A soccer robot's frame has a 6 mm base plate and a 3 mm deck above it, with 64 mm between their facing surfaces, and this part holds them apart and together at eight places. Each place has a 5.5 mm clearance hole in both plates on one vertical line, and milled blocks exactly 64 mm high stand between the same plates elsewhere. The four nearest the kicker see its recoil when a shot misses the ball: up to 1.6 kN along the part, pushing or pulling. The robot plays indoors, and we need 24 a year.

The length must match the 64 mm blocks, or the deck is bent when it is screwed down. So the part is a plain round bar faced square at both ends, which is a short lathe job in 6061.

The 5.5 mm holes suit M5 screws, so each end has an M5 thread with 12 mm of full depth. At 12 mm diameter, 3.5 mm of wall remains round the thread. Pushed with 1.6 kN, the section beside the thread carries 1,600 / 93 = 17 MPa. Pulled, the M5 screw is the weaker member, at 1,600 / 14.2 = 113 MPa.

Both ends are alike, so it cannot be fitted upside down. A 0.5 mm chamfer takes the burr off each rim so that the face sits flat. It is painted black.

The part in build123d (millimetres):

```python
"""Short pillar."""

from math import radians, tan
from build123d import *

PITCH = {2: 0.4, 3: 0.5, 4: 0.7, 5: 0.8, 6: 1.0, 8: 1.25, 12: 1.75}
LEAD_IN = 0.5
FLOOR_GAP = 12
BASE_T = 6
BASE_TOP = FLOOR_GAP + BASE_T
MID_Z = 82
PILLAR_D = 12


def lathed(points):
    """The solid of a half section (radius, z) about z."""
    return Solid.revolve(Face(Wire.make_polygon([(r, 0, z) for r, z in points])), 360, Axis.Z)


def drill_point(d):
    return d / 2 / tan(radians(59))


class Tapped(BasePartObject):
    """A blind metric thread, down from the surface, with its tapping hole three pitches deeper."""

    def __init__(self, d, depth):
        core, floor = (d - PITCH[d]) / 2, -depth - 3 * PITCH[d]
        section = [(0, d), (d / 2, d), (d / 2, -depth), (core, -depth), (core, floor), (0, floor - drill_point(2 * core))]
        super().__init__(lathed(section), mode=Mode.SUBTRACT)


UP = (Align.CENTER, Align.CENTER, Align.MIN)
FLIP = Rot(180, 0, 0)
length = MID_Z - BASE_TOP
d = PILLAR_D

with BuildPart() as post:
    Cylinder(d / 2, length, align=UP)
    chamfer(post.edges().filter_by(GeomType.CIRCLE), LEAD_IN)
    with Locations(Pos(0, 0, length), FLIP):
        Tapped(5, 12)

result = post.part
```
